The pupil of a toy puppy's eye sits in a coloured ring that a lamp lights from behind. Heights are along the eye's axis from the ring's outer rim, positive outward.
- Hole in the ring: 16.6 mm in front, widening to 16.7 at the back face, which is at -2.6.
- A flat retainer inside the head supports the pupil at -6 on the axis. It is tilted by 6.5° to the eye.
- Look: black and glossy by day, with a glimmer of the lamp when lit; it should bulge a little over the ring.
- A child must not be able to pull it out (90 N) or push it in.
- The same part fits both eyes: 200,000 a year.

Smoked polycarbonate looks black until the lamp shines through it, and it is tough under a child's knocks. A polished mould gives the gloss.

The dome goes in from behind. A flange, 18.3 mm across and 1 mm thick, lies against the ring's back, so it can't be pulled out: 90 N over 52 mm of edge is only 1.7 MPa in shear. Against pushing in, a stem on the axis reaches back to the retainer at -6. Its end is round, so it meets the tilted retainer at a point, whichever way the dome is turned.

The front bulges to 2.8 mm and falls to 0.8 at its edge. The shell behind it is hollow, with walls of 1.2 to 1.4 mm, so it lets light through and doesn't sink. In the middle a solid stem, 2.6 mm thick on a wall of 1.3, would draw a dimple into the gloss, so the stem is a cross of two blades, each 2.6 mm wide and 0.7 thick at the root; even where they cross, they are only 1 mm thick. The retainer's tilt puts the point of contact 0.14 mm off the axis, still within the crossing, so the round end bears whichever way the blades stand. A push of 90 N gives the blades 37 MPa, or about 60 with the bending from that offset; polycarbonate bears about 80 in compression. The cross stands on the axis and all else is round, so the dome fits either eye.

CAD program (OpenSCAD, mm):

```openscad
// Eye dome.

$fn = 96;

WALL = 1.5;  // of the puppy's face, which holds the ring
THIN = 1.2;  // the dome's side wall, before draft
IRIS_RISE = 1;
PUPIL_D = 16.5;
PUPIL_RISE = 2.8;
PUPIL_STEM = 6;
BLADE = 0.7;  // each blade of the stem, at its root: about half the front wall, so that the gloss doesn't sink
IRIS_BACK = -WALL - 0.1 - 1;  // the ring's back: the ring's own flange, 1 thick, lies behind the face's wall

r = PUPIL_D / 2;
stem = 1.3;
edge = IRIS_RISE - 0.2;

// centre of the circle through three points
function centre(a, m, b) =
    let (u = m - a, v = b - a)
    a + [v[1] * (u * u) - u[1] * (v * v), u[0] * (v * v) - v[0] * (u * u)]
        / (2 * (u[0] * v[1] - u[1] * v[0]));

// shallow arc from a through m to b, bulging up
function arc(a, m, b, n = 32) =
    let (
        c = centre(a, m, b),
        radius = norm(a - c),
        from = atan2(a[1] - c[1], a[0] - c[0]),
        to = atan2(b[1] - c[1], b[0] - c[0])
    )
    concat(
        [a],
        [for (i = [1 : n - 1])
            let (t = from + (to - from) * i / n)
            c + radius * [cos(t), sin(t)]],
        [b]
    );

// the stem: two drafted blades, turned to a round end
module cross() {
    tip = stem - 0.1;
    intersection() {
        union()
            for (a = [0, 90])
                rotate([90, 0, a])
                    linear_extrude(height = 4 * stem, center = true)
                        polygon([
                            [0.08 - BLADE / 2, -PUPIL_STEM - 1],
                            [BLADE / 2 - 0.08, -PUPIL_STEM - 1],
                            [BLADE / 2, PUPIL_RISE - 1],
                            [-BLADE / 2, PUPIL_RISE - 1]
                        ]);
        rotate_extrude()
            polygon(concat(
                [[0, PUPIL_RISE], [stem, PUPIL_RISE]],
                [for (i = [0 : 23])
                    let (t = -90 * i / 24)
                    [tip * cos(t), tip - PUPIL_STEM + tip * sin(t)]],
                [[0, -PUPIL_STEM]]
            ));
    }
}

module dome() {
    rotate_extrude()
        polygon(concat(
            arc([0, PUPIL_RISE],
                [r / 2, PUPIL_RISE - (PUPIL_RISE - edge) * 0.24],
                [r, edge]),
            [
                [r + 0.05, IRIS_BACK],
                [r + 0.9, IRIS_BACK],
                [r + 0.9, IRIS_BACK - 1],
                [r - THIN, IRIS_BACK - 1]
            ],
            arc([r - THIN - 0.1, edge - 0.9],
                [r / 2, PUPIL_RISE - 1.8],
                [stem + 0.3, PUPIL_RISE - 1.35]),
            [[0, PUPIL_RISE - 1.35]]  // flat round the stem's root
        ));
}

union() {
    dome();
    cross();
}
```
